- Separates hoses from mains parts inside a washer, and keeps drips off the power supply and mains inlet.
- Datum: x right from the wet side's limit, y rearward from the bulkhead, z up from the pan.
- Pan: M4 studs at x 12, y 27 and 121; a post with an M4 thread on top at x 199, y 90, z 70.
- Supply: x 28 to 188, y 41 to 139, top at z 41.
- Mains inlet: x 127 to 175, top at z 69.2, against the rear panel at y 146.
- A heated tub hangs above, its insulated underside at x 25 to 167, y 38 to 132, z 73.8.
- The pan's rear edge is turned up to z 19.7.
- A bundle of leads crosses in a 14 mm bushing at y 21, z 79.7.
- Load: its own weight. 1,000 a year.

One folded sheet can be both wall and roof. Between inlet and tub there are only 4.6 mm, so the roof must be thin and flat: 1.21 mm sheet resting on the post at z 70. That leaves 0.8 mm above the inlet and 2.6 mm below the tub.

Except close to the wall, the roof's front and rear edges turn up 6 mm. Drips therefore run off at the free end, at x 206, or beside the wall, and miss the supply. Near the bulkhead the wall rises to z 99.7 to hold the leads' bushing. A foot with two 4.5 mm holes goes over the studs. A 12 mm hole in the roof lets a nut driver reach the rear stud, and what drips through it lands beside the supply. The wall's lower rear corner is cut away for the pan's edge.

Galvanised sheet needs no coating after cutting. The lips are folded first, while the roof is still flat.

CAD program (CadQuery, mm):

```python
"""Partition. A wall between the wet side and the mains, and a hood with two lips that sheds drips clear of supply and inlet.

Drawn in the washer's own coordinates: the brief's zero lies at x 4, y 59.04, z 10.28, and the axes point the same way."""

import cadquery as cq

SIDES = (-1, 1)


def across(y):
    """The upright plane at y, drawn in x and z; it faces the front."""
    return cq.Workplane("XZ", origin=(0, y, 0))


FOOT_H = 8
PAN_T = 2.28
PAN_Y1 = 205.2
PAN_TOP_Z = 30
FLOOR_Z = FOOT_H + PAN_T
THIN_T = 1.21
THICK_T = 3.04
BULK_Y = 56
BULK_BACK = BULK_Y + THICK_T
PARTITION_X = 4
PARTITION_TOP = 110
HOOD_POST_L, HOOD_X1, HOOD_Y0, HOOD_Y1, HOOD_LIP, HOOD_LIP_XS = 70, 210, 93, 204.6, 6, (38, 24)
HOOD_Z = FLOOR_Z + HOOD_POST_L
CLEAR_4 = 4.5
BUSHING_D = 14

# Pressed in from below, so that each unit drops onto them and is fixed from above.
PARTITION_STUDS, HOOD_STUD = [(PARTITION_X + 12, y) for y in (86, 180)], (203, 149)
PARTITION_BUSHING = (80, 90)


def holes(plane, points, d, depth):
    """Cutters for holes of one size, standing on the plane."""
    return plane.pushPoints(points).circle(d / 2).extrude(depth)


def bent(plane, points, t):
    """The section of a sheet with one square bend, from its middle line; the inside radius is one thickness."""
    start, corner, end = [cq.Vector(*p) for p in points]
    a, b = start - corner, end - corner
    u, v = a.normalized(), b.normalized()

    def at(along_a, along_b):
        return (corner + u * along_a + v * along_b).toTuple()[:2]

    h, r = t / 2, 1.5 * t
    return (
        plane.moveTo(*at(a.Length, -h))
        .lineTo(*at(r, -h))
        .tangentArcPoint(at(-h, r), relative=False)
        .lineTo(*at(-h, b.Length))
        .lineTo(*at(h, b.Length))
        .lineTo(*at(h, r))
        .tangentArcPoint(at(r, h), relative=False)
        .lineTo(*at(a.Length, h))
        .close()
    )


t, foot_y, flange = THIN_T, PARTITION_STUDS[0][1] - 7, PAN_Y1 - PAN_T - 0.5
x, z, top, y0, y1 = PARTITION_X + t / 2, FLOOR_Z + t / 2, HOOD_Z + t / 2, HOOD_Y0 + 2 * t, HOOD_Y1 - 2 * t
low, high = FLOOR_Z + 2 * t, HOOD_Z - t

wall = cq.Workplane("YZ", origin=(PARTITION_X, 0, 0))
partition = wall.polyline([
    (BULK_BACK + 0.4, FLOOR_Z), (foot_y - 2, FLOOR_Z), (foot_y - 2, low), (flange, low), (flange, PAN_TOP_Z + 0.5),
    (HOOD_Y1, PAN_TOP_Z + 0.5), (HOOD_Y1, high), (y0 - 2, high), (y0 - 2, PARTITION_TOP), (BULK_BACK + 0.4, PARTITION_TOP),
]).close().extrude(t)

foot = bent(across(foot_y), [(x + 20, z), (x, z), (x, z + 10)], t).extrude(-(flange - PAN_T - foot_y))
hood = bent(across(y0), [(x, top - 10), (x, top), (HOOD_X1, top)], t).extrude(-(y1 - y0))
partition = partition.union(foot).union(hood)

for x0, y, s in zip(HOOD_LIP_XS, (HOOD_Y0 + t / 2, HOOD_Y1 - t / 2), SIDES):
    lip = bent(cq.Workplane("YZ", origin=(x0, 0, 0)), [(y - s * 10, top), (y, top), (y, HOOD_Z + HOOD_LIP)], t)
    partition = partition.union(lip.extrude(HOOD_X1 - x0))

floor = cq.Workplane("XY", origin=(0, 0, FLOOR_Z))
roof = cq.Workplane("XY", origin=(0, 0, HOOD_Z))
partition = (
    partition.cut(holes(floor, PARTITION_STUDS, CLEAR_4, t))
    .cut(holes(roof, [HOOD_STUD], CLEAR_4, t))
    .cut(holes(roof, PARTITION_STUDS[1:], 12, t))  # for the nut driver
    .cut(holes(cq.Workplane("YZ", origin=(PARTITION_X, 0, 0)), [PARTITION_BUSHING], BUSHING_D, t))
)

result = partition
```
